A 12 mm square key, 14 mm long, enters this gear at the rim of a lathe chuck, 100 mm from the chuck's axis, and puts in up to 250 N m. Measured outward from that axis, the body offers a 14 mm bore from 36 to 47 mm and a 30 mm bore from 80.5 to 100 mm, through which the gear is fitted. It drives a 57-tooth bevel ring at 5.7 to 1, with 30 degree teeth of module 2.5 at radius 71.25 mm that run from 57 to 79.8 mm, the cones meeting on the chuck's axis; a 4.5 mm pin at 91 mm, its tip 12 mm from the gear's own axis, must keep it from leaving, and 12,000 gears are needed a year.

Ten teeth follow from the ratio. With 30 degree flanks so few teeth aren't undercut. They are capped at 29.6 mm diameter, so they pass the 30 mm bore.

The gear is turned from 16MnCr5 bar, its socket broached and its teeth milled by indexing. It is then case hardened for the tooth flanks, which 250 N m may still mark, and the journals are ground: a 29.94 mm head and a 13.94 mm pilot carry it on both sides of the teeth.

The socket is 12.15 mm square and 15 mm deep. A 12.5 mm hole runs 2 mm deeper for the broach's chips. A 20 mm neck behind the teeth gives their cutter room; at 250 N m it sees 190 MPa in torsion, before notch effects. The pin's groove is 4.8 mm wide. Its 23 mm root leaves 0.5 mm under the pin's tip and about 3 mm of wall outside the socket's corners.

The model, in FreeCAD:

```python
"""Pinion."""

import FreeCAD as App
import Part
from FreeCAD import Vector
from math import acos, atan, cos, degrees, pi, radians, sin, tan

BODY_D = 200
PLAY = 0.06
ROOT_R = 0.5  # in the corners of toe, neck, groove and socket
MODULE, PINION_TEETH, SCROLL_TEETH, PRESSURE_ANGLE = 2.5, 10, 57, radians(30)
GEAR_R, PITCH_R = MODULE * SCROLL_TEETH / 2, MODULE * PINION_TEETH / 2
PINION_TIP, PINION_FOOT = PITCH_R + 0.9 * MODULE, PITCH_R - 0.6 * MODULE  # ends of the involute, from the pinion's axis
TOE, HEEL = 57, 80
HEAD_D = 30
HEAD_CHAMFER = 1
SQUARE, SOCKET_PLAY, SOCKET_DEPTH = 12, 0.15, 15  # play and depth
SOCKET_DRILL, SOCKET_DRILL_DEPTH = 12.5, 17  # chip room for the broach
PILOT_D = 14
PILOT_END = 38
TEETH_D, NECK_D, HEAD_X, GROOVE_D, GROOVE_W = 29.6, 20, 84, 23, 4.8
PIN_R = 91
PINION_GROOVES = ((HEEL, HEAD_X - HEEL, NECK_D), (PIN_R - GROOVE_W / 2, GROOVE_W, GROOVE_D))  # start, width, root
ORIGIN, AXIS = Vector(0, 0, 0), Vector(1, 0, 0)


def polar(radius, angle):
    return radius * cos(radians(angle)), radius * sin(radians(angle))


def pinion_gap(x):
    """Involute tooth gap with a round root, scaled to its place x along the pinion's axis."""
    scale = x / GEAR_R
    base = PITCH_R * cos(PRESSURE_ANGLE)
    half = pi / (2 * PINION_TEETH) - tan(PRESSURE_ANGLE) + PRESSURE_ANGLE
    first, last = (tan(acos(base / radius)) for radius in (PINION_FOOT, PINION_TIP + 0.2))
    rolls = [first + (last - first) * n / 6 for n in range(7)]
    flank = [Vector(x, *polar(scale * base / cos(atan(t)), 90 - degrees(half + t - atan(t)))) for t in rolls]
    mirrored = [Vector(x, -point.y, point.z) for point in reversed(flank)]
    across, up = flank[0].y, flank[0].z
    root = up - across * tan(pi / 4 - (half + first) / 2)  # the root arc is tangent to both flanks
    top = Vector(x, 0, scale * (PINION_TIP + MODULE))
    right, left = Part.BSplineCurve(), Part.BSplineCurve()
    right.interpolate(flank)
    left.interpolate(mirrored)
    curves = [
        right,
        Part.LineSegment(flank[-1], top),
        Part.LineSegment(top, mirrored[0]),
        left,
        Part.Arc(mirrored[-1], Vector(x, 0, root), flank[0]),
    ]
    return Part.Wire([curve.toShape() for curve in curves])


def tapered(outer):
    """A gap drawn along x, shrinking toward the apex of the pitch cones at the origin."""
    return Part.makeLoft([pinion_gap(x) for x in (TOE - 1, outer + 1)], True, True)


def pinion_outline():
    """(x, radius) from the pilot's end to the head's, without neck and groove."""
    pilot, head, end = (PILOT_D - PLAY) / 2, (HEAD_D - PLAY) / 2, BODY_D / 2
    slope = PINION_TIP / GEAR_R
    return [(PILOT_END, pilot - 1), (PILOT_END + 1, pilot), (TOE, pilot), (TOE, TOE * slope), (TEETH_D / 2 / slope, TEETH_D / 2),
            (HEAD_X, TEETH_D / 2), (HEAD_X, head), (end - HEAD_CHAMFER, head), (end, head - HEAD_CHAMFER)]


outline = [(PILOT_END, 0), *pinion_outline(), (BODY_D / 2, 0), (PILOT_END, 0)]
profile = Part.makePolygon([Vector(x, 0, radius) for x, radius in outline])
pinion = Part.Face(profile).revolve(ORIGIN, AXIS, 360)
toe_corner = [
    edge for edge in pinion.Edges
    if isinstance(edge.Curve, Part.Circle)
    and abs(edge.Curve.Center.x - TOE) < 0.001
    and edge.Curve.Radius < PILOT_D / 2
]
pinion = pinion.makeFillet(ROOT_R, toe_corner)

for x, width, root in PINION_GROOVES:
    start = Vector(x, 0, 0)
    groove = Part.makeCylinder(HEAD_D, width, start, AXIS).cut(Part.makeCylinder(root / 2, width, start, AXIS))
    rims = [
        edge for edge in groove.Edges
        if isinstance(edge.Curve, Part.Circle) and abs(edge.Curve.Radius - root / 2) < 0.001
    ]
    pinion = pinion.cut(groove.makeFillet(ROOT_R, rims))

gap = tapered(HEEL)
for n in range(PINION_TEETH):
    pinion = pinion.cut(gap.rotated(ORIGIN, AXIS, 360 * n / PINION_TEETH))

side = SQUARE + SOCKET_PLAY
socket = Part.makeBox(SOCKET_DEPTH, side, side, Vector(BODY_D / 2 - SOCKET_DEPTH, -side / 2, -side / 2))
socket = socket.makeFillet(ROOT_R, [edge for edge in socket.Edges if edge.BoundBox.XLength > 1])
drill = Part.makeCylinder(SOCKET_DRILL / 2, SOCKET_DRILL_DEPTH, Vector(BODY_D / 2 - SOCKET_DRILL_DEPTH, 0, 0), AXIS)

result = pinion.cut(socket).cut(drill).removeSplitter()
Part.show(result)
```
